A ring is needed on each fixed 11.96 mm wheel shaft of a small robot, 600 a year, to pass side thrust from a circlip to a collar. With the collar's outer face as zero, the circlip's near face lies at 3.1 mm; the clip's ring is about 15 mm across. The collar is 31 mm in diameter. Around the circlip turns the wheel's cover: its face is at 2.6 mm, and a 23 mm hole in it leads to the wheel bearing. Floor dust should have no straight way into that hole. Scrubbing tyres push sideways with up to 90 N.

The thrust needs a narrow solid path and the dust a wide screen, so the ring has two diameters. A nose, 16 mm across, reaches the full 3.1 mm, just into the cover's hole, and bears on the circlip. At 90 N its end sees about 2 MPa where it meets the clip. It clears the turning hole by 3.5 mm all round.

Behind it a 30 mm disc, 1.8 mm thick, overlaps the edge of the hole by 3.5 mm and leaves a 0.8 mm gap to the turning face. Dust has to go round that corner.

It is turned from stainless 303, which cuts freely and needs no coating where it shows beside the wheel. The 12.1 mm bore slides on by hand and has chamfered ends; the disc's outer edge is rounded to 0.8 mm.

The model, in CadQuery:

```python
"""Axle spacer."""

import cadquery as cq

WIDTH = 100
WALL_X = WIDTH / 2
LEAD_IN = 0.3
INNER_BEARING_S = 58.5
CLIP_T = 1
COLLAR_W = 4.4
COLLAR_BORE = 12.1
SPACER_D, SPACER_W, SPACER_EDGE_R = 30, 1.8, 0.8
SPACER_NOSE_D, SPACER_L = 16, INNER_BEARING_S - CLIP_T - WALL_X - COLLAR_W

spacer = (
    cq.Workplane("XZ")
    .moveTo(COLLAR_BORE / 2 + LEAD_IN, 0)
    .lineTo(SPACER_D / 2, 0)
    .lineTo(SPACER_D / 2, SPACER_W - SPACER_EDGE_R)
    .tangentArcPoint((SPACER_D / 2 - SPACER_EDGE_R, SPACER_W), relative=False)
    .lineTo(SPACER_NOSE_D / 2, SPACER_W)
    .lineTo(SPACER_NOSE_D / 2, SPACER_L)  # bears on the circlip
    .lineTo(COLLAR_BORE / 2 + LEAD_IN, SPACER_L)
    .lineTo(COLLAR_BORE / 2, SPACER_L - LEAD_IN)
    .lineTo(COLLAR_BORE / 2, LEAD_IN)
    .close()
    .revolve(360, (0, 0, 0), (0, 1, 0))
)

result = spacer
```
